The emergency stop on top of a robotic mower must work when slapped anywhere, by anyone. Heights count from the chassis deck below it; x sideways, y to the rear, from the button's centre.

- A panel above, from 8.6 to 11 mm, has an opening 64.6 x 47.6; the room under it is 69 x 50, with its middle 1 mm to the rear. The button must not come out.
- Two guide pegs on the deck at x = ±20: 14 high, 4.3 mm across at the foot, 4.1 at the top.
- A spring stands round each peg: 11.6 outside, 10.2 inside, 30 long when free, 0.32 N/mm.
- It carries two magnets, 10 x 3 mm, at y = ±9. Sensors trip when a magnet's underside sinks to 4.7 mm; this must happen within 3 mm of travel.
- Pressing force 5 to 15 N; it must survive 100 N.
- Sun and rain. 20,000 a year.

Red ASA keeps its colour in the sun. The cap is a hollow moulding, 64 x 47 mm, with a 2.4 mm top and sides of about 2 mm.

Its foot rests 6 mm above the deck. After 6 mm of travel it lands there, so a 100 N blow goes through the walls into the deck and not into pegs or springs. Lugs 2 mm long at both ends catch under the panel. The top stands 12 mm proud of the panel, and 6 when pressed.

The magnets sit in pockets with their undersides at 6.2 mm, so the sensors trip after 1.5 mm. The springs press under the top at 20.6 mm: 3 N each, 6 N together at rest and 10 N at the bottom. The guide bores are more than 5 mm wide, loose on the pegs. A press on one edge then tilts the cap instead of jamming it, and still lowers a magnet.

The model, in FreeCAD:

```python
"""Stop button. Its two magnets, north pole down, give 11 mT at the sensors under the deck, which trip at 14, after 1.5 mm.
Pressed at an edge, it rocks on its lugs, for the pegs are loose enough: a magnet then still goes down by half the travel, to 19 mT.
Heights here count from the ground, 229 mm below the deck."""

import math
import FreeCAD as App
import Part
from FreeCAD import Vector

THIN = 2.4
THIN_R = 1.2
NARROW_R = 0.8
DRAFT = math.tan(math.radians(1))
BOND = 0.1
DECK = 229
PANEL_TOP = 240
STOP_SIZE = (64, 47)
STOP_TOP = 252
STOP_TRAVEL = 6
STOP_SPRING_X = 20
STOP_MAGNET_Y = 9
STOP_PEG = 5
MAGNET = (10, 3)
UP, DOWN = Vector(0, 0, 1), Vector(0, 0, -1)


def outline(shape, grow=0, z=0):
    """A wire round an oblong (length, width, corner radius), grown outward."""
    x, y, radius = shape[0] / 2 - shape[2], shape[1] / 2 - shape[2], shape[2] + grow
    bends = []
    for i, j, start in ((1, -1, -90), (1, 1, 0), (-1, 1, 90), (-1, -1, 180)):
        angles = [math.radians(start + turn) for turn in (0, 45, 90)]
        bends.append([Vector(i * x + radius * math.cos(a), j * y + radius * math.sin(a), z) for a in angles])
    edges = []
    for k, (start, middle, end) in enumerate(bends):
        edges += [Part.LineSegment(bends[k - 1][2], start).toShape(), Part.Arc(start, middle, end).toShape()]
    return Part.Wire(edges)


def prism(shape, root, tip, grow=0, draft=DRAFT):
    """An outline drawn from height root to height tip, narrowing by its draft."""
    return Part.makeLoft([outline(shape, grow, root), outline(shape, grow - draft * abs(tip - root), tip)], True, True)


def boss(at, root, tip, d, draft=DRAFT):
    """A round boss or cored hole, d across at its tip and wider at its root."""
    length = abs(tip - root)
    return Part.makeCone(d / 2 + draft * length, d / 2, length, Vector(at[0], at[1], root), UP if tip > root else DOWN)


def rounded(solid, radius):
    """A solid with the edge round its top face rounded."""
    top = max(e.CenterOfMass.z for e in solid.Edges)
    return solid.makeFillet(radius, [e for e in solid.Edges if e.CenterOfMass.z > top - 0.01])


STOP_SHAPE = (STOP_SIZE[0], STOP_SIZE[1], 4)
STOP_FLANGE = PANEL_TOP - THIN
STOP_MAGNET_Z = DECK + STOP_TRAVEL + 0.2

low, high = DECK + STOP_TRAVEL, STOP_TOP
pegs, magnets = [(STOP_SPRING_X, 0), (-STOP_SPRING_X, 0)], [(0, STOP_MAGNET_Y), (0, -STOP_MAGNET_Y)]

button = rounded(prism(STOP_SHAPE, low, high, 0.1, 2 * DRAFT), 2)
lugs = prism((STOP_SIZE[0] + 4, STOP_SIZE[1] - 8, 1), low, STOP_FLANGE)  # lugs under the panel keep it in
button = button.fuse(lugs).removeSplitter()
button = button.cut(rounded(prism(STOP_SHAPE, low - 1, high - THIN, -2, 2 * DRAFT), THIN_R))

bosses = [boss(p, high - 1, low + 0.5, STOP_PEG + 3.6) for p in pegs]
bosses += [boss(p, high - 1, STOP_MAGNET_Z, MAGNET[0] + 2.4, 0.7 * DRAFT) for p in magnets]
button = button.fuse(bosses).removeSplitter()

# the circles where the bosses meet the ceiling
roots = [e for e in button.Edges if len(e.Vertexes) == 1 and abs(e.CenterOfMass.z - (high - THIN)) < 0.01]
button = button.makeFillet(NARROW_R, roots)

holes = [boss(p, low, high - THIN, STOP_PEG + 0.2, DRAFT / 2) for p in pegs]
for p in magnets:
    holes.append(boss(p, low, STOP_MAGNET_Z + MAGNET[1], MAGNET[0] + BOND))
    holes.append(rounded(boss(p, low, high - THIN, 8.8), NARROW_R))
for hole in holes:
    button = button.cut(hole)

result = button.removeSplitter()
Part.show(result)
```
